The lower end of a turbidity probe hangs in running water at up to 40 °C. It must hold an infrared LED, a reference photodiode facing it across the water, and a detector viewing the beam at 90°. No bubbles may rest on the windows, and the detector must not see lit surfaces.

Origin: probe axis at the underside; z up, y back.
- From z 24 up, a PVC tube Ø38.1 with a socket Ø33 × 12.5 is cemented on. Resin fills it later.
- Below the head, the floor of the flow cell lies at z -2. A dark sump, Ø16 and 24 deep, opens in it on the probe's axis.
- LED and photodiodes: Ø3, 5.2 long, flange Ø3.8 × 1.
- Glass: two windows 3 × 2 for the beam, one 5 × 2 for the detector.
- Two plugs, Ø9.9 × 3.3, close the side openings.
- An upright board, 26 wide, has its back face at y 5 and lower edge at z 37. Its screws, 2.9 × 9.5, sit at x ±7, z 42.5.

200 a year.

Black PVC swallows stray light and cements to the tube. The head is turned, then milled and drilled.

A slot 10 mm wide leaves two legs. One 3.2 mm bore at z 7.5 runs through both, so LED and reference line up. The beam windows stand upright, and the slot's roof, with the detector's window, slopes 25° so that bubbles slide off.

The detector sits 12 mm behind its window in a 3.2 mm bore. Its view is 11° to each side in water and reaches 4.5 mm at the slot's mouth, inside the walls at 5. The bore lies at x -1, because the sloping window bends the sight back to the beam.

Wider rooms behind LED and reference take their leads, and 3.2 mm holes bring the wires up. A 32.9 × 12 spigot enters the tube. Above it a tongue, flat at y 5, carries the board on two 2.3 mm pilot holes; a 6 mm gap passes the rear wires.

The part in CadQuery (millimetres):

```python
"""Probe head."""

import cadquery as cq

CEMENT, EPOXY = 0.1, 0.2  # play of cemented and of bonded seats
PROBE_D = 38.1
SOCKET_D = 33
SPIGOT_L = 12
LEAD_IN = 0.5
HEAD_H, HEAD_EDGE, SLOT_W, SLOT_H, ROOF_ANGLE = 24, 1, 10, 13, 25  # the slot's roof slopes, and sheds bubbles
WINDOW_D, BEAM_WINDOW_D, WINDOW_T = 5, 3, 2
BEAM_Z, BEAM_SEAT, LEAD_ROOM_D = 7.5, 11.5, 8
EYE_PLUG_D = 10
EYE_PLUG_Y = 15
DETECTOR_X, DETECTOR_Z, DETECTOR_ROOM_D = -1, 31, 6  # the sloping window bends its sight onto the beam
WIRE_HOLE_Y, WIRE_HOLE_Z = 12.7, 10.5
TONGUE_D, TONGUE_H, TONGUE_Y, TONGUE_GAP, PILOT_D = 29, 13, 5, 6, 2.3  # carries the board
BOARD_Z = 37
BOARD_SCREW_X = 7
BOARD_SCREW_Y = 5.5
BOARD_SCREWS = [(side * BOARD_SCREW_X, BOARD_SCREW_Y) for side in (-1, 1)]
SPIGOT_D, SPIGOT_TOP = SOCKET_D - CEMENT, HEAD_H + SPIGOT_L
WINDOW_SEAT_D, OPTIC_BORE = WINDOW_D + EPOXY, BEAM_WINDOW_D + EPOXY


def half_section(*points):
    """The half section of a round piece, from (diameter, z) corners."""
    return cq.Workplane("XZ").polyline([(d / 2, z) for d, z in points]).close()


def wiring_rooms():
    """The rooms behind LED and photodiodes, and the holes that lead their wires up to the board."""
    lead_rooms = (
        cq.Workplane("XZ", origin=(0, -BEAM_SEAT, BEAM_Z))
        .circle(LEAD_ROOM_D / 2)
        .extrude(EYE_PLUG_Y - BEAM_SEAT)
        .mirror("XZ", union=True)
    )
    wire_holes = (
        cq.Workplane("XY", origin=(0, 0, WIRE_HOLE_Z))
        .pushPoints([(0, -WIRE_HOLE_Y), (0, WIRE_HOLE_Y)])
        .circle(OPTIC_BORE / 2)
        .extrude(SPIGOT_TOP - WIRE_HOLE_Z)
    )
    detector_room = (
        cq.Workplane("XY", origin=(DETECTOR_X, 0, DETECTOR_Z))
        .circle(DETECTOR_ROOM_D / 2)
        .extrude(SPIGOT_TOP - DETECTOR_Z)
    )
    return lead_rooms.union(wire_holes).union(detector_room)


top = SPIGOT_TOP + TONGUE_H
head = half_section(
    (0, 0), (PROBE_D - 2 * HEAD_EDGE, 0), (PROBE_D, HEAD_EDGE), (PROBE_D, HEAD_H), (SPIGOT_D, HEAD_H),
    (SPIGOT_D, SPIGOT_TOP - LEAD_IN), (SPIGOT_D - 2 * LEAD_IN, SPIGOT_TOP),
    (TONGUE_D, SPIGOT_TOP), (TONGUE_D, top), (0, top),
).revolve(360, (0, 0, 0), (0, 1, 0))

# Slot, with the detector's window flush in its roof
roof = cq.Workplane("XY", origin=(0, 0, SLOT_H)).transformed(rotate=(0, -ROOF_ANGLE, 0))
head = head.cut(roof.rect(2 * PROBE_D, SLOT_W).extrude(-HEAD_H))
head = head.cut(roof.circle(WINDOW_SEAT_D / 2).extrude(WINDOW_T))

# The detector looks down a long black bore, past both walls of the slot, into the dark sump
head = head.cut(
    cq.Workplane("XY", origin=(DETECTOR_X, 0, SLOT_H)).circle(OPTIC_BORE / 2).extrude(DETECTOR_Z - SLOT_H)
)

# The beam crosses the slot from leg to leg, between upright windows
head = head.cut(
    cq.Workplane("XZ", origin=(0, 0, BEAM_Z)).circle(OPTIC_BORE / 2).extrude(BEAM_SEAT, both=True)
)
eye_plug = cq.Workplane("XZ", origin=(0, -EYE_PLUG_Y, BEAM_Z)).circle(EYE_PLUG_D / 2).extrude(PROBE_D)
head = head.cut(eye_plug).cut(eye_plug.mirror("XZ"))
head = head.cut(wiring_rooms())

# Tongue for the board, with a gap for the wires of the back leg
tongue = cq.Workplane("XY", origin=(0, TONGUE_Y, SPIGOT_TOP))
head = head.cut(tongue.center(0, -PROBE_D / 2).rect(PROBE_D, PROBE_D).extrude(TONGUE_H))
head = head.cut(tongue.rect(TONGUE_GAP, PROBE_D).extrude(TONGUE_H))
head = head.cut(
    cq.Workplane("XZ", origin=(0, TONGUE_Y, BOARD_Z))
    .pushPoints(BOARD_SCREWS)
    .circle(PILOT_D / 2)
    .extrude(-PROBE_D)
)

result = head
```
